The lantern joins a servo motor to the wafer spindle above it and encloses their coupling, which turns at 3,000 rpm where a hand could reach. Twenty stations a year take one each.

Depths are from its top face. That face meets two level surfaces: the spindle's seal carrier, with a spigot 69.96 mm across and 3 mm deep, and outside it a mounting plate with a 124 mm hole. Four M6 screws on a 104 mm circle come down 11 mm from the carrier. Four M8 screws on a 160 mm circle go up into the plate, turned from below.

The spindle's shaft ends 33 mm down. The coupling is 55 mm across and leaves 15 mm between the shafts. Its lower clamp screw, M6, lies 65 mm down and 18.5 mm off the axis, and is tightened from the side last of all.

The motor weighs 3.6 kg, gives 9.6 N m at peak, and has a 55 mm shaft, a 95 mm spigot 3 mm high and four M8 screws on a 115 mm circle, 15 mm long beyond its flange. The screws on all these circles stand at 45°. Expect damp, mildly corrosive air.

A closed tube is the simplest guard for the coupling, and turning makes it true. It is cut from 6061 bar and anodised against the damp air. The length is the sum of what it spans: 33 + 15 + 55 = 103 mm.

One 70 mm H7 bore runs right through. It centres the seal carrier's spigot and clears the coupling by 7.5 mm. The motor's 95 mm recess is cut in the same chucking, so motor and spindle share an axis. It is 4 mm deep for a 3 mm spigot, so the motor seats on its flange.

The foot is 16 mm thick to take 15 mm of M8 screw. At 136 mm across it leaves the 13 mm heads on the 160 mm circle 5.5 mm clear, so a straight key reaches them. The top flange is 180 x 12 mm, with M6 threads inside and 9 mm holes outside.

A single 10 mm threaded hole in the side admits the clamp screw's key and can then be plugged. The 10 mm wall sees almost no stress: 9.6 N m gives 0.1 MPa of shear.

The model, in CadQuery:

```python
"""Motor lantern. z = 0 is the foot's face, where the motor seats, and z points up: the top face lies at 103.
GLAND_Z, COUPLING_Z and MOTOR_Z are heights over the station's floor."""

import cadquery as cq

FLANGE_T = 12
FLANGE_BOLTS = 104
GLAND_Z = 723
PILOT_D = 70
PILOT_H = 3
LANTERN_D, LANTERN_FLANGE_D, LANTERN_BOLTS, LANTERN_FOOT_D, LANTERN_FOOT_T = 90, 180, 160, 136, 16
KEY_HOLE, KEY_FACE_D, KEY_FACE_X = 10, 14, 37
COUPLING_Z = 648
CLAMP_SCREW = (18.5, 10)  # from the coupling's axis and from its end
MOTOR_Z = 620
MOTOR_BOLTS = 115
MOTOR_SPIGOT = 95
KEY_FACE = (KEY_FACE_X, CLAMP_SCREW[0], COUPLING_Z + CLAMP_SCREW[1] - MOTOR_Z)
CLEAR = {3: 3.4, 4: 4.5, 5: 5.5, 6: 6.6, 8: 9, 10: 11}  # clearance holes


def disc(d, z0, z1):
    return cq.Workplane("XY", origin=(0, 0, z0)).circle(d / 2).extrude(z1 - z0)


height = GLAND_Z - MOTOR_Z
lantern = (
    disc(LANTERN_D, 0, height)
    .union(disc(LANTERN_FOOT_D, 0, LANTERN_FOOT_T))
    .union(disc(LANTERN_FLANGE_D, height - FLANGE_T, height))
    .cut(disc(PILOT_D, 0, height))
    .cut(disc(MOTOR_SPIGOT, 0, PILOT_H + 1))
)
lantern = lantern.faces("<Z").edges(cq.selectors.RadiusNthSelector(0)).chamfer(0.6)
lantern = lantern.faces(">Z").edges(cq.selectors.RadiusNthSelector(0)).chamfer(0.6)

foot = cq.Workplane("XY")
flange = cq.Workplane("XY", origin=(0, 0, height - FLANGE_T))
key = cq.Workplane("YZ", origin=KEY_FACE)
lantern = (
    lantern
    .copyWorkplane(foot).polarArray(MOTOR_BOLTS / 2, 45, 360, 4).circle(8 / 2).cutBlind(LANTERN_FOOT_T)
    .copyWorkplane(flange).polarArray(FLANGE_BOLTS / 2, 45, 360, 4).circle(6 / 2).cutBlind(FLANGE_T)
    .copyWorkplane(flange).polarArray(LANTERN_BOLTS / 2, 45, 360, 4).circle(CLEAR[8] / 2).cutBlind(FLANGE_T)
    # for the key of the coupling's clamp screw
    .copyWorkplane(key).circle(KEY_HOLE / 2).cutBlind(-KEY_FACE_X)
    .copyWorkplane(key).circle(KEY_FACE_D / 2).cutBlind(LANTERN_D / 2 - KEY_FACE_X)
)

result = lantern
```
